A 1,600 A breaker pole closes through six sprung copper fingers. Four of them carry current only, and each needs a contact piece on its face.

- Finger: its flat face is 8 mm wide and 15 mm high. The next finger is 1 mm away.
- Opposite: a flat silver-nickel pad, 15 mm high, centred on the same height.
- With the carrier closed, the bare face of an unloaded finger would just reach the pad. The springs need 3 mm of deflection at the contact.
- The finger leans as it is pressed back: about 1° at first touch and 7° when closed, lower end foremost. Contact must stay off the piece's edges.
- Load: about 100 N, and 1,600 / 6 = 267 A continuously.
- It must not weld to the pad when the breaker closes on a fault. Two other fingers take the arc.
- 10,000 operations; 48,000 pieces a year.

Two like silver faces pressed together under fault current tend to weld. The pad is silver-nickel, so the tip is silver-tin oxide. It is brazed to the finger. But braze hardly wets the oxide, and the joint of a tip that was silver-tin oxide right through would not hold reliably. So its flat back is a layer of fine silver 0.3 mm thick, within the 3 mm, which leaves 2.7 mm of oxide at the crest.

The section is the same across the whole width, so the material is sintered, extruded with its crown and its silver back, and cut into 8 mm lengths, as wide as the finger. At 48,000 a year that wastes little silver.

The crest is 3 mm thick, which is exactly the deflection that the springs need. The tip is 12 mm high and leaves about 1.5 mm of the finger's flat free at each end for the braze.

The face falls by 0.6 mm toward both ends, a radius of about 30 mm. As the finger leans to 7°, the contact moves 30 x sin 7° = 3.7 mm below the crest, still 2 mm from the edge. A flat tip would stand on its lower edge as soon as the finger leaned.

The model, in build123d:

```python
"""Finger tip, drawn where it sits in the closed breaker, before the finger is pressed back.

x runs across the finger, y toward the pad and z up. The finger's face is at y = 247, and the middle of the pad's height at z = 239.
"""

from build123d import *

UPPER_Z = 239
FINGER_T = 8
PAD_FACE, WIPE = 247, 3
low = (WIPE - 0.6, UPPER_Z - 6)
crest = (WIPE, UPPER_Z)
top = (WIPE - 0.6, UPPER_Z + 6)

face = [(PAD_FACE + thickness, z) for thickness, z in (low, crest, top)]
with BuildPart() as tip:  # silver-tin oxide, but for 0.3 of fine silver along its flat back, which takes the braze
    with BuildSketch(Plane.YZ):
        with BuildLine():
            Polyline(face[2], (PAD_FACE, top[1]), (PAD_FACE, low[1]), face[0])
            ThreePointArc(*face)
        make_face()
    extrude(amount=FINGER_T / 2, both=True)

result = tip.part
```
